- Pull for the right side door of a street sweeper. The door is hinged at the front and has a cam lock near its rear edge.
- Datum: the lock's axis at the door's outer skin.
- Door: 4 mm plastic, slightly curved, 22 mm hole for the lock. Its edge is 32 mm behind the axis. After a gap of 4 mm a fixed panel carries on flush.
- Lock: body 19 mm across, head 26 mm across. Under the head are 21.6 mm of body for handle, door and a 3 mm nut; the last 9.6 mm of it is threaded.
- The pull should cover the gap at the lock and must not touch the fixed panel.
- Load: 100 N outward by the fingers, gloves included.
- Rain and sun.
- 100 a year.

The lock already clamps through the door, so it can hold the handle too. I put an oval round it, about 125 x 54 mm seen from outside, glued to the door as well so that it can't turn.

It is 12 mm high at the lock. With 4 mm of door and a 3 mm nut, that uses 19 of the 21.6 mm under the lock's head. The thread starts 12 mm under the head, so the nut sits on it. The bore is 19.4 mm.

The foot reaches 46 mm behind the axis, 14 mm past the door's edge, and covers the gap. From that edge on, the underside is cut back 1.2 mm, so it clears the fixed panel. The door opens outward, so this end moves away from the panel.

A flat oval with a recess gives the fingers no hold: the recess's walls run straight out, the way of the pull, the oval's sides lean inward, and no finger fits into the 1.2 mm behind its end. So from 40 mm behind the axis the end rises into a lip 6 mm thick that stands 40 mm clear of the fixed panel, for gloved fingers to hook behind. It ends 87 mm behind the axis, which leaves them a room 41 mm deep. With 100 N at its tip, 47 mm out, a lip 47 mm wide sees 17 MPa, or about 21 inside its bend of 6 mm radius, and PA12 bears about 45. The same pull tips the handle about its front end, 38 mm ahead of the axis, and draws on the lock with up to 330 N, which its 19 mm thread bears many times over. The foot follows the door's curve. Printing in PA12 gives that without a tool, and paint matches the body.

The model, in CadQuery:

```python
"""Right handle, in its place on the vehicle: X forward, Y left, Z up, origin on the floor under the rear axle.

The lock's axis meets the door's outer skin at (70, -496, 950).
"""

import math
import cadquery as cq

SIDE_AXIS, SIDE_R, SIDE_Y = 220, 7500, 532  # the flank is a barrel about an upright axis
SIDE_LINE = [(SIDE_Y, 620), (455, 1360)]
LOCK_X, LOCK_Z = 70, 950
BOND = 0.1  # glue line; a bead of methacrylate takes up the scatter of the formed panels

(low_y, low_z), (high_y, high_z) = SIDE_LINE
SIDE_CENTRE = SIDE_Y - SIDE_R
SIDE_SLOPE = math.atan((low_y - high_y) / (high_z - low_z))


def side_body(t=0):
    """The left side around the lock, t under its skin."""
    grow = -t / math.cos(SIDE_SLOPE)
    return cq.Workplane(obj=cq.Solid.makeCone(
        low_y - SIDE_CENTRE + grow,
        high_y - SIDE_CENTRE + grow,
        high_z - low_z,
        cq.Vector(SIDE_AXIS, SIDE_CENTRE, low_z),
        cq.Vector(0, 0, 1),
    ))


def lock_plane():
    """The place where the lock's axis leaves the left side, with Z square to the skin and X to the rear."""
    radius = SIDE_R - (LOCK_Z - low_z) * math.tan(SIDE_SLOPE)
    turn = math.asin((LOCK_X - SIDE_AXIS) / radius)
    spot = cq.Vector(LOCK_X, SIDE_CENTRE + radius * math.cos(turn), LOCK_Z)
    normal = cq.Vector(
        math.sin(turn) * math.cos(SIDE_SLOPE),
        math.cos(turn) * math.cos(SIDE_SLOPE),
        math.sin(SIDE_SLOPE),
    )
    return cq.Plane(spot, normal.cross(normal.cross(cq.Vector(1, 0, 0))), normal)


def make_left_handle():
    """Its rear end rises into a lip, for gloved fingers to hook behind."""
    level = lock_plane()
    body = (
        cq.Workplane(level)
        .workplane(offset=-2)
        .center(26, 0)
        .slot2D(128, 54)
        .workplane(offset=52)
        .slot2D(120, 46)
        .loft(ruled=True)
    )
    # foot and lip: distance behind the lock's axis, height over the skin
    section = (
        cq.Workplane(cq.Plane(level.origin, level.xDir, level.yDir * -1))
        .moveTo(-40, -3)
        .lineTo(46, -3)
        .lineTo(46, 34)
        .tangentArcPoint((52, 40), relative=False)
        .lineTo(90, 40)
        .lineTo(90, 46)
        .lineTo(52, 46)
        .tangentArcPoint((40, 34), relative=False)
        .lineTo(40, 18)
        .tangentArcPoint((34, 12), relative=False)
        .lineTo(-40, 12)
        .close()
        .extrude(30, both=True)
    )
    relief = cq.Workplane(level).workplane(offset=-3).center(72, 0).rect(80, 70).extrude(4.2)
    bore = cq.Workplane(level).workplane(offset=-3).circle(19.4 / 2).extrude(16)
    return body.intersect(section).cut(side_body(-BOND)).cut(relief).cut(bore)


part = make_left_handle()

result = part.mirror("XZ")
```
